- Closes a drain in the floor of a suction chamber while the pump runs, and lets the water out when the robot is lifted from the spa.
- It hangs under the floor. Datum: the first of two pegs, measured along their line.
- Pegs: 3.3 mm in diameter, 1 mm high, at 0 and 6.2.
- Drain: 7.4 mm wide, centred on that line, from 11.5 to 35.5.
- A fixed tongue lies 1 mm under the floor, from -3 to 8.7.
- A neighbouring flange leaves 6.7 mm beside the line.
- Suction: at most 0.047 bar. Chlorinated water, 5 to 40 °C.
- Two in each robot, left and right: 60,000 a year.

Suction should shut it and weight should open it, so it needs no spring, only a limp sheet. I cut it from 1 mm silicone, which just fills the space above the tongue and stays soft in warm, chlorinated water.

The strip is 11.8 x 42.5 mm. It laps the drain by 2.2 mm along both sides and by 2.5 at the free end, and keeps 0.8 mm from the flange. Full suction presses it up with at most 7.4 x 24 x 0.0047 = 0.8 N.

Out of the water, 29 mm hang free beyond the tongue. With a modulus near 2.5 MPa the end sags by about 5 mm under its own weight, and the water behind it pushes it further.

Two 3 mm holes stretch over the pegs and hold it straight until the tongue covers them. A flat outline suits a steel-rule die, and turned over it serves the other side.

CAD program (build123d, mm):

```python
"""Drain flap. The suction holds it shut. The brief's datum, the first peg, lies at x 3.3, y 12 here, and the pegs' line runs along y."""

import math
from build123d import *

CUT = Mode.SUBTRACT
UP = (0, 0, 1)
DRAFT = 0.7
SWEEP = -1  # as a corner's radius: as round as its neighbours allow


def pad(x0, x1, y0, y1, r=0):
    return [(x0, y0, r), (x1, y0, r), (x1, y1, r), (x0, y1, r)]


DRAIN_FLAP = pad(-2.6, 9.2, 7.5, 50, 1.5)
DRAIN_PEGS = [(3.3, 12), (3.3, 18.2)]


def slope(angle):
    return math.tan(math.radians(angle))


def outline(points, grow=0.0, z=0.0):
    """A closed wire through (x, y) or (x, y, corner radius), grown all round."""
    at = [Vector(p[0], p[1], z) for p in points]
    hand = math.copysign(1, sum(a.X * b.Y - b.X * a.Y for a, b in zip(at, at[1:] + at[:1])))
    corners = []
    for k, point in enumerate(points):
        before, after = at[k] - at[k - 1], at[(k + 1) % len(at)] - at[k]
        a, b = before.normalized(), after.normalized()
        turn = math.atan2(a.cross(b).Z, a.dot(b))
        out = (Vector(a.Y, -a.X) + Vector(b.Y, -b.X)).normalized() * hand
        tip, half, convex = at[k] + out * (grow / math.cos(turn / 2)), math.tan(abs(turn) / 2), math.copysign(1, turn * hand)
        r = point[2] if len(point) > 2 else 0
        r = 0.48 * min(before.length, after.length) / half if r == SWEEP else r
        r = max(r + grow * convex, 0.3) if r else 0
        corners.append((tip - a * r * half, tip - out * (convex * r * (1 / math.cos(turn / 2) - 1)), tip + b * r * half, r))
    edges = []
    for (start, middle, end, r), following in zip(corners, corners[1:] + corners[:1]):
        edges += [Edge.make_three_point_arc(start, middle, end)] if r else []
        edges.append(Edge.make_line(end, following[0]))
    return Wire(edges)


def slab(points, z0, z1, draft=DRAFT, grow=0.0, on=Plane.XY):
    """That outline drawn from z0 to z1; it narrows on the way by the draft."""
    if not draft:
        return Solid.extrude(on * Face(outline(points, grow, z0)), on.z_dir * (z1 - z0))
    return Solid.make_loft([on * outline(points, grow, z0), on * outline(points, grow - abs(z1 - z0) * slope(draft), z1)], ruled=True)


def peg(at, d, length, way=UP, draft=DRAFT):
    """A boss, or the core pin of a hole: d across at its root."""
    root = Plane(at, z_dir=way)
    return Solid.make_cone(d / 2, d / 2 - length * slope(draft), length, root) if draft else Solid.make_cylinder(d / 2, length, root)


def hole(at, length, way, d):
    return peg(at, d, length, way, 0)


FLAP_T = 1

with BuildPart() as flap:
    add(slab(DRAIN_FLAP, 0, FLAP_T, 0))
    add([hole((*at, 0), FLAP_T, UP, 3) for at in DRAIN_PEGS], mode=CUT)

result = flap.part
```
